Three of these carry the ends of the levelling rods on a palletizing robot, each standing out from a Ø30 mm bore, 29 mm deep, in a cast lever or wrist. From the casting's face, the rod's eye spans 3 to 57 mm; it holds a 40 × 55 × 7 mm lip seal at 3 to 10 mm and two tapered roller bearings of Ø30 mm bore at 10 to 50 mm. A bought M10 countersunk screw with a cap closes each end, up to 20 kN pulls across at the middle of the eye in either direction, and the yearly need is 600.

The stud is a cantilever. With 20 kN acting 30 mm from the casting's face, the moment is 600 N·m. A solid Ø30 mm section has 2,650 mm³, so it sees 226 MPa, reversing. That rules out plain soft steel, and I take quenched and tempered 42CrMo4.

Even this steel would miss the load if the roots of the collar were sharp. A sharp root multiplies the stress by 2.5 or more, to at least 565 MPa at the casting, and this steel endures about 450 MPa reversing. So the root at the casting has a 1.5 mm fillet, rolled after grinding. I ask the designers of the lever and the wrist for a 2 mm chamfer at the mouth of each bore, as the fillet would otherwise hold the collar off the casting. The fillet brings the factor down to 2 and the stress to 452 MPa, and rolling lifts the limit by a quarter or more. The root at the first bearing sees 400 N·m, or 151 MPa. It has a 0.8 mm fillet, which the bearing's 1 mm corner clears; at a factor of 2.2 that makes 332 MPa.

A Ø40 × 10 mm collar sits against the casting. It bridges the 3 mm gap, gives the seal its track over the next 7 mm, and ends as the shoulder for the first bearing.

Beyond it the Ø30 mm journal ends at 49.5 mm, half a millimetre short of the bearings, where a shim sets the preload under the outer cap. The other shank is 28.5 mm long, also half a millimetre short of its bore, so the rear screw can pull the collar tight.

Both ends have M10 threads 22 mm deep. It is turned from both ends, and the two seats are ground, 0.02 mm under size so that they slide in by hand.

The model, in CadQuery:

```python
"""Rod stud."""

import math
import cadquery as cq

DRILL_POINT = 140
LEAD_IN = 0.8  # chamfer of bores, spigots and shaft ends
SLIP = 0.04  # comes off every spigot and pin that is pushed in by hand
SHIM = 0.5  # chosen at assembly, in steps of 0.05, to set the preload of each pair of tapered roller bearings
GAP = 3  # between links that swing past each other
PITCH = {10: 1.5}
BORE, LAND, SEAL = 30, 40, 7  # 32006; land, seal: shaft diameter and width of the lip seal beside it
ROD_EYE = 27
STUD_START = -28.5
STUD_END = GAP + 2 * ROD_EYE - SEAL - SHIM
COLLAR = 10
CASTING_ROOT, BEARING_ROOT = 1.5, 0.8  # fillets at the collar; the first is rolled, and needs a 2 mm chamfer at the mouth of the casting's bore
STUD_THREAD = 22


def turned():
    """The stud with its collar, free edges broken."""
    r, collar = (BORE - SLIP / 2) / 2, LAND / 2
    return (
        cq.Workplane("XZ")
        .moveTo(0, STUD_START)
        .lineTo(r - LEAD_IN, STUD_START)
        .lineTo(r, STUD_START + LEAD_IN)
        .lineTo(r, -CASTING_ROOT)
        .tangentArcPoint((r + CASTING_ROOT, 0), relative=False)
        .lineTo(collar - LEAD_IN, 0)
        .lineTo(collar, LEAD_IN)
        .lineTo(collar, COLLAR - LEAD_IN)
        .lineTo(collar - LEAD_IN, COLLAR)
        .lineTo(r + BEARING_ROOT, COLLAR)
        .tangentArcPoint((r, COLLAR + BEARING_ROOT), relative=False)
        .lineTo(r, STUD_END - LEAD_IN)
        .lineTo(r - LEAD_IN, STUD_END)
        .lineTo(0, STUD_END)
        .close()
        .revolve(360, (0, 0, 0), (0, 1, 0))
    )


def drilled(d, depth):
    """The room of a tapped hole that goes down from the origin."""
    r, core = d / 2, round(d - PITCH[d] + 0.01, 1) / 2
    deep = depth + 3 * PITCH[d]  # how far the drill's full diameter goes past the thread
    tip = deep + core / math.tan(math.radians(DRILL_POINT / 2))
    return (
        cq.Workplane("XZ")
        .polyline([(0, 1), (0, -tip), (core, -deep), (core, -depth), (r, -depth), (r, 1)])
        .close()
        .revolve(360, (0, 0, 0), (0, 1, 0))
    )


tap = drilled(10, STUD_THREAD)
result = (
    turned()
    .cut(tap.translate((0, 0, STUD_END)))
    .cut(tap.rotate((0, 0, 0), (1, 0, 0), 180).translate((0, 0, STUD_START)))
)
```
